- Housing of a 7 kW servo motor; 4,000 a year. Datum: shaft axis and the frame's front end.
- Grips a steel stator, 162.25 diameter, from 18.5 to 188.5 behind the front; 100 N m at 100 °C.
- End brackets seat at 0 and 224, on spigots 161.93 × 6 with O-rings. Each has four M8 bolts at (45.5, 80) and its quarter turns, reaching 14.5 in, and a 4 mm dowel at (77.5, 47), 5 in.
- Mounting bolts with 24 mm washers, at (±70.7, ±70.7), are reached from behind.
- Connector box on top, 152.5 to 222.5 back, 58.5 wide. M4 screws: 192.5 ± 7 back, ±16.8 across. M5 earth screw: 163.5 back, 16.5 across. Three 4.2 mm leads pass at 205.5, through a flanged insulating bush for a 24 hole.
- Two M8 eyebolts, shank 15, collar 16: 127 back, ±79 across; motor 32 kg.
- Room: 180 mm square. Hosed down.

The section hardly changes along the length, so an aluminium extrusion suits it, sawn, faced to 224 and bored right through at 162. One bore takes the stator and both spigots, which keeps them in line.

The stator is 0.25 larger than the bore. The frame is shrunk on hot, at a mean hoop stress of 70,000 × 0.25/162 = 108 MPa. At 100 °C, 0.10 is left, which holds far more than 100 N m, so there is no key.

The body is 176 across. Its corners are cut back to 57 from the axis with a 16 radius, which leaves 12.8 round each mounting bolt for the 24 washer. The plain section is thinnest there, at 6.2. The faces carry shallow lengthwise grooves.

The eyebolt threads are 17 deep under 18 mm spot faces, so the collars seat flat, but for about 1.4 at the outer edge. The box has a milled seat 0.5 deep, with a 24 window for the leads inside it. The bracket bolts' threads are 18 deep.

The part in CadQuery (millimetres):

```python
"""Frame. The shaft's axis is z, and y is up. z = 0 is the motor's flange face, 19.5 in front of the frame's front end; the frame runs from z = -19.5 back to -243.5."""

import math
import cadquery as cq

FLANGE = 176
HALF = FLANGE / 2
FRAME_FRONT, FRAME_L = -19.5, 224
FRAME_REAR = FRAME_FRONT - FRAME_L
CROWN, SHOULDER = 28, 86  # each face is flat to CROWN from its middle, and falls to SHOULDER at its edge
RELIEF, RELIEF_R, EDGE_R = 57, 16, 2  # the corners are relieved for the mounting bolts
TOP_GROOVES, TOP_GROOVE_W, TOP_GROOVE_DEEP = (33.5, 41.5, 49.5), 3.5, 1.8  # the underside has the same
SIDE_GROOVES, SIDE_GROOVE_W, SIDE_GROOVE_DEEP = (27, 35.5), 4, 2.5
BORE_D = 162
BORE_LEAD_IN = 0.8
BOLT_AT = (45.5, 80)
BOLT_D = 8
BOLT_TAP = 18
DOWEL_AT = (77.5, 47)
DOWEL_D = 4
DOWEL_L = 10
EYE_X, EYE_Y, EYE_D, EYE_TAP, EYE_SINK_D, EYE_SPOT_D, EYE_SPOT_DEEP = -146.5, 79, 8, 17, 9, 18, 0.8  # for M8 lifting eyes to JIS B 1168: shank 15, collar 16
WINDOW_X = -225
WINDOW_D = 24
GASKET_W, GASKET_ROOM = 3.2, 0.8  # the width of the gasket under the connector box, and the room that it spreads into
BOX_X, BOX_SEAT_DEEP = -212, 0.5  # box and gasket lie in a shallow milled seat
BOX_SEAT = HALF - BOX_SEAT_DEEP
BOX_REAR = -30
BOX_FRONT = 40
BOX_W = 58.5
BOX_WALL = 3.5
BOX_SCREW_AT = (7, 16.8)
EARTH_AT, EARTH_D = (29, 16.5), 5


def turned(points):
    """A profile of (r, z) points, revolved about z."""
    return cq.Workplane("XZ").polyline(points).close().revolve(360, (0, 0, 0), (0, 1, 0))


def turned_by(point, degrees):
    a = math.radians(degrees)
    return point[0] * math.cos(a) - point[1] * math.sin(a), point[0] * math.sin(a) + point[1] * math.cos(a)


def ring_of(point, count, start=0):
    return [turned_by(point, start + 360 * k / count) for k in range(count)]


def corners(x, y):
    return [(x, y), (-x, y), (-x, -y), (x, -y)]


def rounded_outline(workplane, points):
    """A closed outline from (x, y) corners; a third number rounds that corner."""
    outline = workplane
    for k, (x, y, *radius) in enumerate(points):
        here = cq.Vector(x, y)
        back, on = ((cq.Vector(*p[:2]) - here).normalized() for p in (points[k - 1], points[(k + 1) % len(points)]))
        half = back.getAngle(on) / 2
        run = radius[0] / math.tan(half) if radius else 0
        start, end = here + back * run, here + on * run
        outline = outline.lineTo(start.x, start.y) if k else outline.moveTo(start.x, start.y)
        if radius:
            crest = here + (back + on).normalized() * (radius[0] / math.sin(half) - radius[0])
            outline = outline.threePointArc((crest.x, crest.y), (end.x, end.y))
    return outline.close()


def body_outline():
    """Corners of the body's section: four crowned faces between four relieved corners."""
    def height(s):
        return HALF - (HALF - SHOULDER) * max(abs(s) - CROWN, 0) / (RELIEF - CROWN)

    points = []
    for angle in (0, 90, 180, 270):
        places, wide, deep = (TOP_GROOVES, TOP_GROOVE_W, TOP_GROOVE_DEEP) if angle % 180 else (SIDE_GROOVES, SIDE_GROOVE_W, SIDE_GROOVE_DEEP)
        half = [] if places[0] - wide / 2 < CROWN else [(HALF, CROWN)]
        for s in places:
            near, far = s - wide / 2, s + wide / 2
            half += [(height(near), near, 0.5), (height(s) - deep, near, 0.5), (height(s) - deep, far, 0.5), (height(far), far, 0.5)]
        half.append((SHOULDER, RELIEF, EDGE_R))
        side = [(x, -y, *r) for x, y, *r in half[::-1]] + half + [(RELIEF, RELIEF, RELIEF_R)]
        points += [(*turned_by(p, angle), *p[2:]) for p in side]
    return points


BOLTS = ring_of(BOLT_AT, 4)
BOX_SCREWS = corners(*BOX_SCREW_AT)
TAP_DRILL = {2.5: 2.05, 3: 2.5, 4: 3.3, 5: 4.2, 6: 5, 8: 6.8}
PITCH = {2.5: 0.45, 3: 0.5, 4: 0.7, 5: 0.8, 6: 1, 8: 1.25}
DOWEL_DEEP = DOWEL_L / 2 + 1


def drilled_depth(size, thread):
    return thread + 2.5 * PITCH[size]


def tapped_hole(size, thread):
    """A blind tapped hole under z = 0: the thread at its major diameter, then the tap drill and its point."""
    r, deep = TAP_DRILL[size] / 2, drilled_depth(size, thread)
    return turned([(0, 0), (size / 2, 0), (size / 2, -thread), (r, -thread), (r, -deep), (0, -deep - r * math.tan(math.radians(20)))]).val()


def dowel_hole(d):
    return turned([(0, 0), (d / 2, 0), (d / 2, -DOWEL_DEEP), (d / 2 - 0.1, -DOWEL_DEEP), (d / 2 - 0.1, -DOWEL_DEEP - 1), (0, -DOWEL_DEEP - 1.7)]).val()


def on_top(height, z):
    """A workplane that looks up, with its x along the shaft and its y across."""
    return cq.Workplane(cq.Plane((0, height, z), (0, 0, 1), (0, 1, 0)))


def put(workplane, points, tool):
    """The tool at each of the points."""
    return workplane.pushPoints(points).eachpoint(lambda loc: tool.moved(loc), True)


frame = rounded_outline(cq.Workplane("XY", origin=(0, 0, FRAME_REAR)), body_outline()).extrude(FRAME_L)

frame = frame.cut(turned([
    (0, FRAME_FRONT),
    (BORE_D / 2 + BORE_LEAD_IN, FRAME_FRONT),
    (BORE_D / 2, FRAME_FRONT - BORE_LEAD_IN),
    (BORE_D / 2, FRAME_REAR + BORE_LEAD_IN),
    (BORE_D / 2 + BORE_LEAD_IN, FRAME_REAR),
    (0, FRAME_REAR),
]))

# both ends have the same bolt and dowel holes
front = cq.Workplane("XY", origin=(0, 0, FRAME_FRONT))
middle = (0, 0, (FRAME_FRONT + FRAME_REAR) / 2)
for holes in (put(front, BOLTS, tapped_hole(BOLT_D, BOLT_TAP)), put(front, [DOWEL_AT], dowel_hole(DOWEL_D - 0.02))):
    frame = frame.cut(holes).cut(holes.mirror("XY", middle))

# lifting eyes: spot face, thread and countersink
eye_plane = on_top(RELIEF - EYE_SPOT_DEEP, EYE_X)
eyes = [(0, -EYE_Y), (0, EYE_Y)]
eye_sink = cq.Solid.makeCone(0, EYE_SINK_D / 2, EYE_SINK_D / 2, pnt=cq.Vector(0, 0, -EYE_SINK_D / 2))
frame = (
    frame.cut(eye_plane.pushPoints(eyes).circle(EYE_SPOT_D / 2).extrude(5))
    .cut(put(eye_plane, eyes, tapped_hole(EYE_D, EYE_TAP)))
    .cut(put(eye_plane, eyes, eye_sink))
)

for places, d in (([(WINDOW_X - BOX_X, 0)], WINDOW_D), (BOX_SCREWS, 4), ([EARTH_AT], EARTH_D)):  # under the box
    frame = frame.cut(on_top(HALF, BOX_X).pushPoints(places).circle(d / 2).extrude(-15))

seat_margin = GASKET_W + GASKET_ROOM / 2 - BOX_WALL
box_seat = (
    on_top(BOX_SEAT, BOX_X)
    .center((BOX_FRONT + BOX_REAR) / 2, 0)
    .rect(BOX_FRONT - BOX_REAR + 2 * seat_margin, BOX_W + 2 * seat_margin)
    .extrude(BOX_SEAT_DEEP)
    .edges("|Y")
    .fillet(3 + GASKET_ROOM / 2)
)
result = frame.cut(box_seat)
```
